Between a robot's forearm and its rolling wrist, a fixed ring must hold the wrist's main bearing, a crossed roller type 80 × 120 × 16 mm. Distances run forward from the face of the sleeve behind it, which has a 135 mm centring bore. The bearing starts at 20 mm. A cap 139 mm across and 6 mm thick clamps it, with 32 M4 screws on a 128 mm circle. The wrist's 132 mm neck turns inside from 43 mm on, with a zero notch at 46 mm that an M10 gauge must reach from the side. Eight M6 screws pass through to the forearm on a 152 mm circle, four at the top and four at the bottom; eight more come from the sleeve, nearer the sides. An emergency stop tilts the bearing with 1,550 N m. The yearly need is 300.

The bearing needs a round, stiff seat in line with the sleeve, so this is a turned ring of C45, made from thick tube and 170 mm outside.

A 4 mm long spigot centres it in the sleeve's bore. The bearing's seat is finished to the measured ring and left 0.02 mm shallower than it, so that the cap really clamps it. In front, the bore opens to 139 mm: first for the cap, then as room for the turning neck, with 3.5 mm all round.

The eight long M6 screws run through the wall outside that bore. Their heads sit in milled seats 7 mm below the front edge and can be reached from outside. At about 13 kN each they press with 104 kN. On this ring the joint then stays closed up to 104 × 0.035 = 3.6 kN m, well above the tilt.

The sleeve's screws get blind M6 threads from behind, and the M4 threads are 8 mm deep. A spot-faced M10 thread at 46 mm takes the gauge.

The model, in build123d:

```python
"""Roll housing. The band in front of the forearm's neck; it holds the crossed roller bearing of axis 4.

z runs forward from the seat of that axis's reducer, inside the sleeve; the sleeve's face lies at z = 28. y points up."""

import math
from typing import NamedTuple
from build123d import *

X = Vector(1, 0, 0)
Z = Vector(0, 0, 1)
SIDES = (-1, 1)
CUT = Mode.SUBTRACT
BEARING_NIP = 0.02  # clamps each ring of a crossed roller bearing: the depth of its seat and the length of its collar are finished to the measured ring
SLIDE = 0.02  # play of a ground seat or a spigot in an H7 bore
PILOT_PLAY, LEAD_IN = 0.01, 0.5  # an H7 pilot bore over its size; chamfer at the mouth of a seat
PITCH = {3: 0.5, 4: 0.7, 5: 0.8, 6: 1, 8: 1.25, 10: 1.5, 12: 1.75, 16: 2, 20: 2.5, 24: 3}
GAUGE_D = 10
SLEEVE_PCD = 152
A4_SEAT = 427
BAND_X = 455
ROLL_BAND_D = 170
ROLL_BAND_END = 81
ROLL_BEARING_Z = 48
ROLL_CAP_D = 139
ROLL_OUT = 73
ROLL_CAP_PCD, ROLL_CAP_SCREWS = 128, 32  # they alone hold the bearing of axis 4 against the wrist's tilt


class Gearset(NamedTuple):
    """A strain wave cup component set. Circular spline: outside, width, bolt circle, screws. Cup: pitch circle, its boss's face from the spline's seat,
    the boss's diameter, thickness, bore, bolt circle, holes, screws and their length. Wave generator, with its hub turned into the cup: the hub's diameter, its end, its bore."""
    outside: float
    width: float
    circle: float
    bolt: int
    pitch: float
    reach: float
    boss: float
    boss_t: float
    bore: float
    boss_circle: float
    boss_hole: float
    boss_bolt: int
    boss_bolt_length: int
    hub: float
    hub_end: float
    shaft: float


SET_40 = Gearset(135, 17, 120, 6, 101.6, 45.6, 64, 4, 32, 50, 11, 10, 16, 52, 24.4, 38)  # axis 4, with a hollow wave generator
WRIST_R = 68
BEARINGS = {3807: (35, 47, 10), 6000: (10, 26, 8), 6001: (12, 28, 8), 6003: (17, 35, 10), 6005: (25, 47, 12), 6006: (30, 55, 13), 6804: (20, 32, 7), 6805: (25, 37, 7),
            6809: (45, 58, 7), 6818: (90, 115, 13), 6904: (20, 37, 9), 7013: (70, 100, 13), 8016: (80, 120, 16)}  # the last two have crossed rollers


class Holes(NamedTuple):
    """A row of like holes. kind: drill, tap, ream or flat (counterbore, spot face); above: metal that stands before the mouth; fine: the pitch of a fine thread."""
    name: str
    spots: list
    way: Vector
    d: float
    depth: float
    kind: str = "drill"
    through: bool = True
    above: float = 0
    sink: float = 0
    fine: float = 0

    @property
    def pitch(self):
        return self.fine or PITCH[self.d]


class Turned(NamedTuple):
    """A turned piece along z: where it starts, and each step's diameter and end, outside and inside."""
    start: float
    outside: list
    inside: list


def facing(at, way, across=None):
    """A frame at a point, with its z along way."""
    way = Vector(way)
    return Location(Plane(Vector(at), across or (X if abs(way.X) < 0.01 else Z.cross(way)), way))


def polar(r, angle, z=0):
    return Vector(r * math.cos(math.radians(angle)), r * math.sin(math.radians(angle)), z)


def ring(d, count, z=0, start=0):
    return [polar(d / 2, start + 360 * k / count, z) for k in range(count)]


def seen(frame, *spots):
    """Points of a frame, in the frame that it lies in."""
    return [(frame * Pos(Vector(p))).position for p in spots]


def heading(frame, way):
    return seen(frame, way)[0] - frame.position


def outline(points, plane=Plane.XY, radius=0):
    """A sketch through corners (u, v) or (u, v, radius)."""
    with BuildSketch() as sketch:
        Polygon(*[p[:2] for p in points], align=None)
        for p in points:
            if r := p[2] if len(p) > 2 else radius:
                fillet(sketch.vertices().sort_by_distance((*p[:2], 0))[0], r)
    face = sketch.face()
    return plane * (face if face.normal_at().Z > 0 else -face)


def turned(profile, frame=Location(), mode=Mode.ADD):
    """Revolves (radius, height) corners about the z of a frame."""
    revolve(frame * outline(profile, Plane.XZ), Axis(frame), mode=mode)


def stepped(start, steps, sense=1):
    """(radius, height) corners of a row of steps, outside or, with sense -1, inside. The ends and all shoulders from 1.4 high have a lead-in."""
    corners, sizes = [], [None, *[d for d, _ in steps], None]
    for k, (d, end) in enumerate(steps):
        for z, way, beside in ((start, 1, sizes[k]), (end, -1, sizes[k + 2])):
            if d and (beside is None or sense * (d - beside) > 2.8):
                corners += [(d / 2 - sense * LEAD_IN, z), (d / 2, z + way * LEAD_IN)][::way]
            elif d != beside:
                corners.append((d / 2, z))
        start = end
    return corners


def turned_steps(form):
    turned(stepped(form.start, form.outside) + stepped(form.start, form.inside, -1)[::-1])


def drill(*rows):
    for row in rows:
        mouths = [facing(Vector(p), row.way) for p in row.spots]
        up = (Align.CENTER, Align.CENTER, Align.MIN)
        with Locations(*[m * Pos(0, 0, -row.above) for m in mouths]):
            Cylinder(row.d / 2, row.depth + row.above, align=up, mode=CUT)
        with Locations(*mouths):
            if row.kind == "tap" and not row.through:
                Cylinder(round(row.d - row.pitch + 0.01, 1) / 2, row.depth + 2 * row.pitch, align=up, mode=CUT)
            if row.sink:
                Cone(row.sink / 2, row.d / 2, (row.sink - row.d) / 2, align=up, mode=CUT)


def stud_holes(name, frames, d, depth, seat=0, through=False):
    """Threads along frames that look one way, each in a spot face if seat gives its diameter."""
    spots, way = [f.position for f in frames], heading(frames[0], -Z)
    return [Holes(name + " seats", spots, way, seat, 0, "flat", above=8)] * bool(seat) + [Holes(name + " threads", spots, way, d, depth, "tap", through, 0 if seat else 2)]


WRIST_SPOTS = [polar(SLEEVE_PCD / 2, s * 90 + 9.5 * (k - 1.5)) for s in SIDES for k in range(4)]  # the screws that hold the wrist: a driver passes over and under its body
SLEEVE_FRONT = BAND_X - A4_SEAT
ROLL_CAP_Z = ROLL_BEARING_Z + BEARINGS[8016][2]
ROLL_SCREW_Z = ROLL_BAND_END - 7
HOUSING_SPOTS = [polar(SLEEVE_PCD / 2, half + s * a) for half in (0, 180) for s in SIDES for a in (20, 50)]  # these screws keep the wrist together when it is off the arm
ROLL_SCREWS = [p + Z * ROLL_SCREW_Z for p in WRIST_SPOTS]
ROLL_CAP_SPOTS, A4_GAUGE = ring(ROLL_CAP_PCD, ROLL_CAP_SCREWS, ROLL_CAP_Z, 180 / ROLL_CAP_SCREWS), facing((WRIST_R + 14, 0, ROLL_OUT + 1), X)  # the gauge stands on the far side
ROLL_HOUSING = Turned(SLEEVE_FRONT - 4, [(SET_40.outside - SLIDE, SLEEVE_FRONT), (ROLL_BAND_D, ROLL_BAND_END)],
                      [(110, ROLL_BEARING_Z + BEARING_NIP), (BEARINGS[8016][1], ROLL_CAP_Z), (ROLL_CAP_D + PILOT_PLAY, ROLL_BAND_END)])
ROLL_HOUSING_HOLES = [Holes("screw heads", ROLL_SCREWS, -Z, 10.5, 0, "flat", above=ROLL_BAND_END - ROLL_SCREW_Z), Holes("screws", ROLL_SCREWS, -Z, 6.6, ROLL_SCREW_Z - SLEEVE_FRONT),
                      Holes("housing screws", [p + Z * SLEEVE_FRONT for p in HOUSING_SPOTS], Z, 6, 14, "tap", False),
                      Holes("cap screws", ROLL_CAP_SPOTS, -Z, 4, 8, "tap", False), *stud_holes("gauge", [A4_GAUGE], GAUGE_D, 13, 20, True)]
form = ROLL_HOUSING
holes = ROLL_HOUSING_HOLES

with BuildPart() as part:
    turned_steps(form)
    drill(*holes)

result = part.part
```
